- The table round a wafer microscope on which four needle positioners stand and are shifted by hand.
- Datum: the optical axis, 0° to the right, front at 270°.
- Positioners: held by pot magnets 40 across, 125 N each, centred at radius 104 at 5°, 60°, 120° and 175°. Their needles reach down through the middle.
- Two ink markers are clamped by M4 thumb screws at radius 68, at 260° and 310°.
- It stands on three spacers, 16 across, with M5 screws on a circle of 210 at 90°, 210° and 330°.
- Room: a round opening of 256 in the covers; nothing may reach more than 90 in front of the axis.
- The top must be flat and stand wiping with alcohol.
- 60 a year.

Magnets decide the material: it has to be steel. I take C45 and plate it with nickel, so that wiping does not rust it.

The outer magnets reach to radius 124, so the ring is 250 across, which still leaves 3 mm in the covers' opening. The middle is open to 110 for needles and lens; the magnets start at radius 84, well outside it. A flat 88 in front of the axis respects the limit there.

It is turned from a ring, drilled in a jig, and ground on both faces, so that a positioner slides without rocking. At 14 thick, the M5 heads sink below the surface with 8.5 mm of steel under them, and the thumb screws get deep threads. The three screws fall between the magnets' places.

The model, in CadQuery:

```python
"""Platen."""

from math import cos, radians, sin
import cadquery as cq


def polar(radius, angle, centre=(0, 0)):
    return centre[0] + radius * cos(radians(angle)), centre[1] + radius * sin(radians(angle))


def bolt_circle(d, count, start=0, centre=(0, 0)):
    return [polar(d / 2, start + 360 * i / count, centre) for i in range(count)]


CLEAR = {2: 2.4, 2.5: 2.9, 3: 3.4, 4: 4.5, 5: 5.5, 6: 6.6, 8: 9, 10: 11}
COUNTERBORE = {3: 6, 4: 8, 5: 10, 6: 11, 8: 15}
PLATEN_D = 250
PLATEN_T = 14
PLATEN_BORE = 110
PLATEN_FRONT = 88
PLATEN_SCREWS = bolt_circle(210, 3, 90)
INKER_ANGLES = (260, 310)
INKER_CLAMP_R = 68

front = cq.Workplane("XY").box(
    2 * PLATEN_D, PLATEN_D - PLATEN_FRONT, PLATEN_T, centered=(True, False, False)
).translate((0, -PLATEN_D, -PLATEN_T))

platen = (
    cq.Workplane("XY")
    .circle(PLATEN_D / 2)
    .circle(PLATEN_BORE / 2)
    .extrude(-PLATEN_T)
    .cut(front)
    .faces(">Z")
    .workplane(origin=(0, 0, 0))
    .pushPoints(PLATEN_SCREWS)
    .cboreHole(CLEAR[5], COUNTERBORE[5], 5 + 0.5)
    .faces(">Z")
    .workplane(origin=(0, 0, 0))
    .pushPoints([polar(INKER_CLAMP_R, angle) for angle in INKER_ANGLES])
    .hole(4)
)

result = platen
```
